- An intermediate gear between a servo motor's pinion and the wheel on a reducer, running in oil.
- Teeth: module 2, 20°. The pinion has 24 teeth and stands 88 mm away; the wheel has 90 and stands 154 mm away.
- Datum: z = 0 is the shoulder, 26 mm across, of a fixed 20 mm pin.
- A ball bearing 6004 (20 × 42 × 12) stands on that shoulder, from z = 0 to 12. This gear turns with its outer ring.
- The wheel's teeth lie from z = −2 to 14, the pinion's from −4 to 16.
- Housing below z = −8, cover above z = 21.
- Peak torque at the pinion is 25 N m, in both directions; this gear turns at up to 2,250 rpm.
- Made 600 times a year, two per robot.

The centre distances fix 64 teeth. The peak tooth force is 25 / 0.024 = 1,040 N, and each tooth bends both ways in every turn. With a 16 mm face the root sees about 75 MPa, which case-hardened 16MnCr5 bears easily.

The face runs from z = −2 to 14, centred on the bearing, so the tooth forces don't tip it.

The outer ring turns with the gear, so its seat is tight, 16 µm under 42 mm, and ground after hardening. A 2 mm lip with a 37 mm bore holds the ring on one side and clears the pin's shoulder. A circlip holds the other. Its groove ends at z = 13.85, only 0.15 mm inside the gear's face, so a short hub rises to z = 18 and puts about 4 mm of steel behind it.

The blank is turned and then hobbed. The flanks stay as hardened, so each tooth is 0.1 mm thin to allow for distortion.

The part in FreeCAD (millimetres):

```python
"""Idler. The pin's shoulder, z = 0 in the brief, is at z = 88 here."""

import math
import FreeCAD as App
import Part
from FreeCAD import Vector

SNUG = 0.008  # comes off the radius of an N7 seat for an outer ring that turns


def polar(r, angle):
    return Vector(r * math.cos(math.radians(angle)), r * math.sin(math.radians(angle)), 0)


IDLER = (2, 64)  # module, teeth
BACKLASH = 0.1
# outside, inside
IDLER_BLANK = (((66, 86), (66, 102), (31, 102), (27, 106)), ((18.5, 86), (18.5, 88), (21 - SNUG, 88), (21 - SNUG, 105.5), (21.5, 106)))
IDLER_GROOVE = (20, 22.25, 100, 101.85)  # for a circlip DIN 472 42 x 1.75: radii and heights


def spun(profile):
    """A solid of revolution about z, from a closed profile of (radius, z)."""
    points = [Vector(r, 0, z) for r, z in profile]
    face = Part.Face(Part.makePolygon(points + points[:1]))
    return face.revolve(Vector(0, 0, 0), Vector(0, 0, 1), 360)


def ring(r0, r1, z0, z1):
    return spun([(r0, z0), (r1, z0), (r1, z1), (r0, z1)])


def teeth(gear):
    """A spur gear's outline: involutes of 20 degrees, a tooth on +x."""
    module, count = gear
    pitch = module * count / 2
    base, root, tip = pitch * math.cos(math.radians(20)), pitch - 1.25 * module, pitch + module
    involute = lambda r: math.tan(a := math.acos(base / r)) - a
    half = lambda r: math.degrees((math.pi * module / 2 - BACKLASH) / (2 * pitch) + involute(pitch) - involute(r))
    radii = [root + (tip - root) * f for f in (0, 0.2, 0.55, 1)]
    edges = []
    for k in range(count):
        a = 360 * k / count
        flanks = []
        for side in (-1, 1):
            flank = Part.BSplineCurve()
            flank.interpolate([polar(r, a + side * half(r)) for r in radii])
            flanks.append(flank.toShape())
        land = Part.Arc(polar(tip, a - half(tip)), polar(tip, a), polar(tip, a + half(tip))).toShape()
        gap = Part.makeLine(polar(root, a + half(root)), polar(root, a + 360 / count - half(root)))
        edges += [flanks[0], land, flanks[1], gap]
    return Part.Face(Part.Wire(edges))


def spur_gear(blank, gear, z0, z1):
    outside, inside = blank
    wheel = teeth(gear).translated(Vector(0, 0, z0)).extrude(Vector(0, 0, z1 - z0))
    hub = outside[2:]
    if hub:
        wheel = wheel.fuse(spun([(0, z1), *hub, (0, hub[-1][1])])).removeSplitter()
    return wheel.cut(spun([(0, z0), *inside, (0, inside[-1][1])]))


idler = spur_gear(IDLER_BLANK, IDLER, 86, 102)
idler = idler.cut(ring(*IDLER_GROOVE))

result = idler
Part.show(result)
```
